A press-loading robot's lift frame needs a foot that joins it to the base plate; we build 200 a year. Measure from the column's vertical axis, y to the rear. The base has M10 threads at x ±158, y 68, 200 and 270. The upright stands on the foot at y 138 to 158, with M8 threads in its end at x ±25, ±70 and ±117. Two 15 mm ribs at x ±117 run back from it to y 278, with M8 threads at y 188 and 253.

A vertical ball screw ends at y 195. Its 48 mm pulley starts 22 mm above the base, its end screw hangs to 12 mm, and a new belt must pass below. The carriage, 276 wide at its lower edge and 296 from 30 mm higher up, dips to 18 mm above the base at y 80 to 100. Cabinet flanges start at x ±180. A lift overrun pulls the frame up with 11 kN at y 90. Air is oily.

The 11 kN pull acts at y 90, ahead of the upright, so the foot needs screws in front of it. Two toes, 33 mm wide, run forward to y 50, one on each side of the carriage, and take the M10 at y 68. With the next pair at y 200, the toes hold 11 x 110/132 = 9.2 kN, or 4.6 kN each. At the root, 52 mm from the screw, 20 mm plate sees 4,600 x 52/2,200 = 109 MPa, which S235 carries.

The rear has an open notch 90 mm wide from y 166. It clears the ball screw's end and lets a belt go under the pulley without lifting the frame. Ten M8 screws come up from below into upright and ribs; their heads lie in 8.5 mm counterbores, so the foot sits flat on the base.

The outline is plasma-cut, then drilled and counterbored. Powder coat keeps off rust, with the joint faces masked so that paint doesn't creep under the screws.

The model, in CadQuery:

```python
"""Frame foot."""

import cadquery as cq


def pairs(u, *heights):
    return [(side * u, v) for v in heights for side in (-1, 1)]


def rows(us, *heights):
    return [spot for u in us for spot in pairs(u, *heights)]


def shifted(spots, du=0, dv=0):
    return [(u + du, v + dv) for u, v in spots]


CLEAR = {3: 3.4, 4: 4.5, 5: 5.5, 6: 6.6, 8: 9, 10: 11}
COUNTERBORE = {4: 7.5, 5: 9.5, 6: 11, 8: 14, 10: 17}
FRAME_T = 20
FRAME_FOOT_W, FRAME_FOOT_Y, FRAME_TOE_W, FRAME_TOE_Y = 350, (120, 290), 33, 50
FRAME_SPOTS = pairs(158, 68, 200, 270)
BELT_NOTCH_W, BELT_NOTCH_Y = 90, 166  # a new belt passes under the screw's pulley
UPRIGHT_Y = 138
RIB_X = 117
RIB_FOOT_Y = (30, 95)
UPRIGHT_FOOT_X = (25, 70, RIB_X)
UPRIGHT_BACK = UPRIGHT_Y + FRAME_T


def mirrored(half):
    """An outline from its right half."""
    return half + [(-u, v) for u, v in reversed(half)]


def sunk(size):
    return size + 0.5


UPRIGHT_FOOT_SPOTS = rows(UPRIGHT_FOOT_X, FRAME_T / 2)
FRAME_FOOT_SPOTS = shifted(UPRIGHT_FOOT_SPOTS, 0, UPRIGHT_Y) + shifted(pairs(RIB_X, *RIB_FOOT_Y), 0, UPRIGHT_BACK)

side, toe, notch, (instep, heel) = FRAME_FOOT_W / 2, FRAME_FOOT_W / 2 - FRAME_TOE_W, BELT_NOTCH_W / 2, FRAME_FOOT_Y

result = (
    cq.Workplane("XY")
    .polyline(mirrored([(toe, instep), (toe, FRAME_TOE_Y), (side, FRAME_TOE_Y), (side, heel), (notch, heel), (notch, BELT_NOTCH_Y)]))
    .close()
    .extrude(FRAME_T)
    .edges("|Z")
    .fillet(5)
    .pushPoints(FRAME_SPOTS)
    .circle(CLEAR[10] / 2)
    .cutBlind(FRAME_T)
    .pushPoints(FRAME_FOOT_SPOTS)
    .circle(CLEAR[8] / 2)
    .cutBlind(FRAME_T)
    .pushPoints(FRAME_FOOT_SPOTS)
    .circle(COUNTERBORE[8] / 2)
    .cutBlind(sunk(8))
)
```
